- Purpose: connect a servo's output shaft to one arm of a robot's U-bracket. Heights are from the shaft's end, positive outward.
- Shaft: 25-tooth spline, 5.9 over the tips and 5.4 at the roots, 3.6 long, with an M3 centre screw (pan head, 5.6 across and 2.4 high).
- U-bracket: its face lies at +1.2, held by four 2 mm tapping screws on a 14 mm circle.
- Must turn clear of a fixed bracket whose top is at -2.3, with a 10 mm hole round the shaft. Two of its screws stand 10.7 mm from the axis, with heads 4 mm across, up to -0.7.
- Customers push it on and pull it off by hand.
- 1.67 N m at stall; indoors; 50,000 a year.

The fixed screw heads leave 1.9 mm below the bracket face, so the 20 mm disc is 1.6 thick and passes 0.3 above them. That is thin for tapping screws. Four bosses therefore reach 3.2 deep, trimmed to a radius of 8.4, where they pass about 0.3 inside the heads and 0.3 above the fixed bracket. Ribs join them to the hub.

The 9 mm hub reaches down into the fixed bracket's opening. Its spline socket is 2.8 deep, with roughly 2.1 in full contact: 1.67 N m / 2.83 mm = 590 N over 25 flanks, about 45 MPa. Glass-filled nylon takes that, and moulding forms spline and bosses in one shot.

The socket is 0.005 a side tighter than the shaft, so that the horn holds but comes off by hand. The drawing alone won't give that fit: 0.2% of doubt in the nylon's shrinkage is 0.012 on 5.9 mm, and the whole grip is 0.010. The mould's core therefore starts slightly large, and is cut down after the first shots until the horn grips and still comes off by hand. The horns for that trial must first take up moisture from the room's air: it swells this nylon by some 0.1 to 0.2%, which would open a socket fitted dry by 0.006 to 0.012. The M3 screw clamps the 1.2 mm floor against the shaft's end. Its head stands 2.4 above the face that carries the U-bracket, so the U-bracket needs a hole of at least 6 mm in the middle. A countersunk mouth helps to find the teeth.

The model, in CadQuery:

```python
"""Main horn. The bracket's face lies on z = 0, the splined hub points up"""

import math
import cadquery as cq

DRAFT = 0.5
LEAD_IN = 0.3
SPLINE_TEETH = 25
SPLINE_D = 5.9
SPLINE_ROOT_D = 5.4
SPLINE_LAND = 0.12
HORN_D, HORN_HOLE_CIRCLE, BRACKET_PILOT_D, BRACKET_BOSS_R = 20, 14, 1.6, 2
HORN_HUB_D, HORN_H, HORN_SOCKET_H, HORN_SCREW_HOLE = 9, 4, 2.8, 3.2
HORN_GRIP = 0.005  # a side: it goes on and comes off by hand, and its screw keeps it
HORN_T, HORN_BOSS_H, HORN_BOSS_REACH, HORN_RIB_T = 1.6, 3.2, 8.4, 1.6


def polar(radius, degrees):
    return radius * math.cos(math.radians(degrees)), radius * math.sin(math.radians(degrees))


def lean(height):
    """How far a drafted wall moves in over that height."""
    return abs(height) * math.tan(math.radians(DRAFT))


def cone(bottom_r, top_r, height):
    return cq.Workplane(obj=cq.Solid.makeCone(bottom_r, top_r, height))


def spline_corners(play=0.0):
    """The 25T serration, with a flute on +X."""
    tip_r, root_r, pitch = SPLINE_D / 2 + play, SPLINE_ROOT_D / 2 + play, 360 / SPLINE_TEETH
    tip, root = (math.degrees(SPLINE_LAND / 2 / radius) for radius in (tip_r, root_r))
    tooth = [(root_r, -root), (root_r, root), (tip_r, pitch / 2 - tip), (tip_r, pitch / 2 + tip)]
    return [polar(radius, k * pitch + angle) for k in range(SPLINE_TEETH) for radius, angle in tooth]


boss = cone(BRACKET_BOSS_R + lean(HORN_BOSS_H), BRACKET_BOSS_R, HORN_BOSS_H)

horn = (
    cq.Workplane("XY")
    .rect(HORN_HOLE_CIRCLE, HORN_RIB_T)
    .extrude(HORN_BOSS_H)
    .union(cq.Workplane("XY").rect(HORN_RIB_T, HORN_HOLE_CIRCLE).extrude(HORN_BOSS_H))
)
for k in range(4):
    horn = horn.union(boss.translate((*polar(HORN_HOLE_CIRCLE / 2, 90 * k), 0)))

horn = (
    horn.intersect(cone(HORN_BOSS_REACH, HORN_BOSS_REACH - lean(HORN_H), HORN_H))
    .union(cone(HORN_D / 2, HORN_D / 2 - lean(HORN_T), HORN_T))
    .union(cone(HORN_HUB_D / 2, HORN_HUB_D / 2 - 2 * lean(HORN_H), HORN_H))
)

socket = (
    cq.Workplane("XY", origin=(0, 0, HORN_H))
    .polyline(spline_corners(-HORN_GRIP))
    .close()
    .extrude(-HORN_SOCKET_H)
)

result = (
    horn.cut(socket)
    .copyWorkplane(cq.Workplane("XY", origin=(0, 0, HORN_H)))
    .pushPoints([(0, 0)])
    .cskHole(HORN_SCREW_HOLE, SPLINE_D + 2 * LEAD_IN, 120)
    .polarArray(HORN_HOLE_CIRCLE / 2, 0, 360, 4)
    .hole(BRACKET_PILOT_D)
)
```
